- Closes the underside of a spraying drone's frame, round a tank that drops through the middle.
- Datum: centre of the frame, on the underside of its lower plate; y points to the tail.
- Hangs on four posts, 15.5 mm long and tapped M3, at x ±103, y ±84, by button head screws with rubber washers 8 mm across.
- The tank passes through: about 138 x 308 mm at the plate, 134 x 304 mm at 75 mm below it. It must go in and out freely.
- Cable looms pass at x ±103, y -112 (16 mm holes), and battery plugs at x ±101, y 112 (30 mm).
- A radio receiver of 18 g, 34 x 26 mm, is taped underneath at x -103, y -142.
- Leg sockets begin at x ±136, near y ±80.
- Spray, mud and daily washing, outdoors.
- 200 a year.

The pan carries almost nothing, but it must surround a tank and stand sun and washing. I make it in 1.5 mm ASA, vacuum formed: 200 a year suits a single-sided tool, and ASA weathers well. The sheet starts at 3 mm: forming stretches it to about 1.8 times its area, which leaves some 1.7 mm on average, and less on the skirt.

A flat floor lies against the four posts and gives the receiver its seat. Its outer wall flares up to about 250 mm wide, which leaves some 11 mm to the leg sockets, and ends 4 mm short of the plate. In the middle a skirt runs down round the tank for 59 mm. It narrows by about 4 mm a side on the way, following the tank and giving the draft that forming needs.

The skirt's closed bottom is trimmed off to make the mouth. Post holes are 4.5 mm for M3 screws, which takes up the scatter of a formed sheet. Loom and plug holes are drilled in the same jig.

The part in CadQuery (millimetres):

```python
"""Belly pan. The underside of the frame's lower plate is at z = 514."""

import cadquery as cq

M4_CLEAR = 4.5
LOOM_HOLE, LOOM_X, LOOM_Y = 16, 103, -112
PAN_LEAD_HOLE = 30
LEAD_X = 101
LEAD_Y = 112
LOOM_HOLES, LEAD_HOLES = [(LOOM_X, LOOM_Y), (-LOOM_X, LOOM_Y)], [(LEAD_X, LEAD_Y), (-LEAD_X, LEAD_Y)]
SHELL_T = 1.5
PAN_ROWS = [(430, 69, 154, 50, 2, 0, 0), (482, 73, 158, 50, 2, 0, 0), (497, 74, 159, 50, 2, 0, 0), (497, 86, 165, 54, 2, 0, 0), (497, 112, 168, 58, 2, 0, 0), (497, 122, 174, 62, 2, 0, 0), (505, 124, 176, 62, 2, 0, 0), (514, 125, 177, 62, 2, 0, 0)]
PAN_MOUTH_Z, PAN_FLOOR_Z, PAN_RIM_Z = 438, 497, 510
PAN_POSTS = [(sx * 103, sy * 84) for sx in (1, -1) for sy in (1, -1)]
LOFT_STEPS = 12


def both_sides(half):
    """Corners on the +x side, and their mirror images on the way back."""
    return half + [(-x, *rest) for x, *rest in reversed(half) if x]


def ring_wire(spans):
    """A closed wire of Bezier curves."""
    return cq.Wire.assembleEdges([cq.Edge.makeBezier(span) for span in spans])


def halfway(ring, other):
    return [[(a + b) * 0.5 for a, b in zip(s, t)] for s, t in zip(ring, other)]


def band(low, here, high):
    """The faces of a smooth band from low to high, drawn towards here."""
    wires = []
    for k in range(LOFT_STEPS + 1):
        v = k / LOFT_STEPS
        wires.append(ring_wire([
            [a * (1 - v) ** 2 + b * (2 * v * (1 - v)) + c * v ** 2 for a, b, c in zip(*spans)]
            for spans in zip(low, here, high)
        ]))
    heights = [p.z for ring in (low, here, high) for span in ring for p in span]
    if max(heights) - min(heights) < 1e-6:  # a level band is a flat ring
        return [cq.Face.makeFromWires(wires[-1], [wires[0]])]
    # the sides only, each with a surface of its own, so that they stay divided
    return [face.copy() for face in cq.Solid.makeLoft(wires).Faces() if face.geomType() != "PLANE"]


def skin(cage, wall=0.0):
    """A smooth solid that rounds off a cage of half rings, mirrored about x = 0. With wall: the room inside it."""
    net = [[cq.Vector(*p) for p in both_sides(half)] for half in cage]
    count, last = len(net[0]), len(net) - 1

    def sunk(j, i):
        normals = [(net[b + 1][(a + 1) % count] - net[b][a]).cross(net[b + 1][a] - net[b][(a + 1) % count]).normalized() for b in (j - 1, j) if 0 <= b < last for a in (i - 1, i)]
        shift = cq.Vector()
        for _ in range(8):
            shift = shift + sum((n * (wall - n.dot(shift)) for n in normals), cq.Vector()) * (1 / len(normals))
        return net[j][i] - shift * min(1, 1.4 * wall / (shift.Length or 1))

    net = [[sunk(j, i) for i in range(count)] for j in range(last + 1)]
    for j in (0, last):
        level = sum(p.z for p in net[j]) / count
        net[j] = [cq.Vector(p.x, p.y, level) for p in net[j]]
    spans = [[[(ring[i - 2] + ring[i - 1]) * 0.5, ring[i - 1], (ring[i - 1] + ring[i]) * 0.5] for i in range(count)] for ring in net]
    faces = [cq.Face.makeFromWires(ring_wire(spans[j])) for j in (0, last)]
    for j in range(1, last):
        low = spans[0] if j == 1 else halfway(spans[j - 1], spans[j])
        high = spans[last] if j == last - 1 else halfway(spans[j], spans[j + 1])
        faces += band(low, spans[j], high)
    return cq.Solid.makeSolid(cq.Shell.makeShell(faces))


def oblong(rows):
    """The cage of a body whose sections are crowned rectangles."""
    return [[(x, y, z + rake * y / l) for x, y in ((0, -l - crown), (w - corner, -l), (w - taper, -l), (w - taper / 2, corner - l), (w + crown, 0), (w, l - corner), (w, l), (w - corner, l), (0, l + crown))]
            for z, w, l, corner, crown, taper, rake in rows]


pan = (
    cq.Workplane(obj=skin(oblong(PAN_ROWS)))
    .intersect(
        cq.Workplane("XY", origin=(0, 0, PAN_MOUTH_Z))
        .box(400, 400, PAN_RIM_Z - PAN_MOUTH_Z, centered=(True, True, False))
    )
    .cut(cq.Workplane(obj=skin(oblong(PAN_ROWS), SHELL_T)))
)
for places, d in ((PAN_POSTS, M4_CLEAR), (LOOM_HOLES, LOOM_HOLE), (LEAD_HOLES, PAN_LEAD_HOLE)):
    pan = pan.cut(
        cq.Workplane("XY", origin=(0, 0, PAN_FLOOR_Z))
        .pushPoints(places)
        .circle(d / 2)
        .extrude(2 * SHELL_T, both=True)
    )

result = pan
```
